- An air cylinder tilts a panel lifter's beam by pushing on a pin. Two of these parts, one on each side of the cylinder's rod eye, hold that pin on the beam.
- Datum: pin axis with the beam upright; x forward, z up.
- The pin is a bought clevis pin, 19.93 mm in diameter.
- The beam's tube is 40 mm square and centred at x = -48, z = 33. The part is welded to it.
- The cylinder pushes with 3.5 kN at 7 bar. The eye floats sideways, so one part may take 2.0 kN.
- The eye turns about 55 degrees on the pin.
- Both pairs on the beam must end up in line, though no hole can be bored after welding.
- Four to a lifter, 240 a year.

At 2.0 kN a plain plate is enough: S355, 10 mm thick, laser-cut. The pin bears on it with 2,000 / (10 x 19.93) = 10 N/mm².

The pin sits in front of the tube and below it, so the plate wraps round that corner. It lies against the tube's front and its underside, and welds on two faces at right angles take both push and pull. A gap of 0.3 mm under the tube lets it settle in the welding jig.

Round the pin the outline has a 22 mm radius, which leaves about 12 mm of steel beside the hole. Straight flanks run from there to the tube.

The hole is drilled to 20.25 mm in the loose plate, with 0.5 mm lead-ins. One bar through all the holes lines the plates up for welding, and the 0.3 mm over the pin takes what the welds pull out of line.

CAD program (CadQuery, mm):

```python
"""Crank lug, drawn flat: x is forward, y is up and z runs through the thickness. The pin's axis is at x = 88.5, y = -73."""

import math
import cadquery as cq

THIN = 6
MOUNT_N = 9.5
SADDLE_T = 5
TUBE = 40
TUBE_R = 5
TUBE_U = 40
BACK_N = MOUNT_N + THIN + SADDLE_T
FRONT_N, TUBE_N = BACK_N + TUBE, BACK_N + TUBE / 2
SEAT_PLAY = 0.6  # weld gap beside a tube in a lug
CRANK_N, CRANK_U, CRANK_R, CRANK_T = FRONT_N + 28, -73, 22, 10
CRANK_HOLE = 20.25
LEAD_IN = 0.5


def tangent(point, centre, radius, side):
    """Where a line from point touches a circle, passing it on the left (1) or on the right (-1)."""
    turn = math.atan2(point[1] - centre[1], point[0] - centre[0]) - side * math.acos(radius / math.dist(point, centre))
    return centre[0] + radius * math.cos(turn), centre[1] + radius * math.sin(turn)


def tube_seat():
    """Room for the lower of the beam's two tubes, to which this part is welded."""
    return (
        cq.Workplane("XY")
        .center(TUBE_N, -TUBE_U)
        .rect(TUBE, TUBE + SEAT_PLAY)
        .extrude(CRANK_T)
        .edges("|Z")
        .fillet(TUBE_R - 1)
    )


centre, bottom = (CRANK_N, CRANK_U), -TUBE_U - TUBE / 2
heel, toe = (BACK_N + 12, bottom - 6), (FRONT_N + 6, TUBE / 2 - TUBE_U - TUBE_R)
lug = (
    cq.Workplane("XY")
    .moveTo(*heel)
    .lineTo(*tangent(heel, centre, CRANK_R, -1))
    .threePointArc((CRANK_N + CRANK_R, CRANK_U), tangent(toe, centre, CRANK_R, 1))
    .lineTo(*toe)
    .lineTo(heel[0], toe[1])
    .close()
    .moveTo(*centre)
    .circle(CRANK_HOLE / 2)
    .extrude(CRANK_T)
    .edges("%CIRCLE")
    .edges(cq.selectors.RadiusNthSelector(0))
    .chamfer(LEAD_IN)
    .cut(tube_seat())
)

result = lug
```
